- Base for a satellite receiver, an antenna and their domed cap, above the upper rotor of a drone.
- Datum: mast axis, z = 0 at the underside of the mast head's flange; x to the right, angles from x.
- Mast head: M3 threads at radius 25 and 60°, 180°, 300°. The mast is 23.5 mm here.
- Cap: rim 184 mm across, standing at z = 0; bosses for 2.9 mm screws at radius 78 and 7°, 97°, 187°, 277°.
- Receiver: M3 threads at (±15, -52). Antenna: M3 threads at (±15, 42).
- Below: a fixed nut from z = -4, and the turning hub from z = -11.
- Load: about 0.1 kg on top, shaken at 17 Hz. Rain must not be thrown up into the cap.
- 25 a year.

Only 4 mm separates the mast head from the nut below, so a flat sheet is the natural form. I use 2 mm 6061-T6, which leaves 2 mm over the nut. Outline, bore and all eleven screw holes are milled in one clamping.

I keep the disc whole. Lightening holes could save part of its 144 g, but they would open the cap to spray from below. At 186 mm it reaches 1 mm past the cap's rim and supports it all round.

The bore is 24.5 mm, 0.5 mm clear of the mast on every side, so the mast head's screws alone set the plate's place and the two do not fight. Every screw hole is 3.4 mm, because all the threads are in the neighbours. All screws enter from below, which leaves the cap without holes on its weather side.

The part in CadQuery (millimetres):

```python
"""Top plate. Here z = 0 is its underside, 2 mm below the brief's datum."""

import math
import cadquery as cq

ROTOR_PHASES = (232, 180)  # first blade of the upper and of the lower rotor
CLEAR = {2.5: 2.9, 3: 3.4, 4: 4.5, 5: 5.5, 6: 6.6}
MAST_END_D = 23.5
UNIT_SCREW = 15
CAP_D = 186
CAP_SCREW_R = 78
TOP_PLATE_T = 2
HEAD_SCREW_R = 25
GNSS_AT = (0, -52, 90)
ANTENNA_AT = (0, 42, 90)


def polar(r, angle):
    return r * math.cos(math.radians(angle)), r * math.sin(math.radians(angle))


def unit_screws(*units):
    points = []
    for x, y, angle in units:
        dx, dy = polar(UNIT_SCREW, angle + 90)
        points += [(x - dx, y - dy), (x + dx, y + dy)]
    return points


result = (
    cq.Workplane("XY")
    .circle(CAP_D / 2)
    .circle(MAST_END_D / 2 + 0.5)
    .polarArray(CAP_SCREW_R, ROTOR_PHASES[0] - 45, 360, 4)
    .circle(CLEAR[3] / 2)
    .polarArray(HEAD_SCREW_R, 60, 360, 3)
    .circle(CLEAR[3] / 2)
    .pushPoints(unit_screws(GNSS_AT, ANTENNA_AT))
    .circle(CLEAR[3] / 2)
    .extrude(TOP_PLATE_T)
)
```
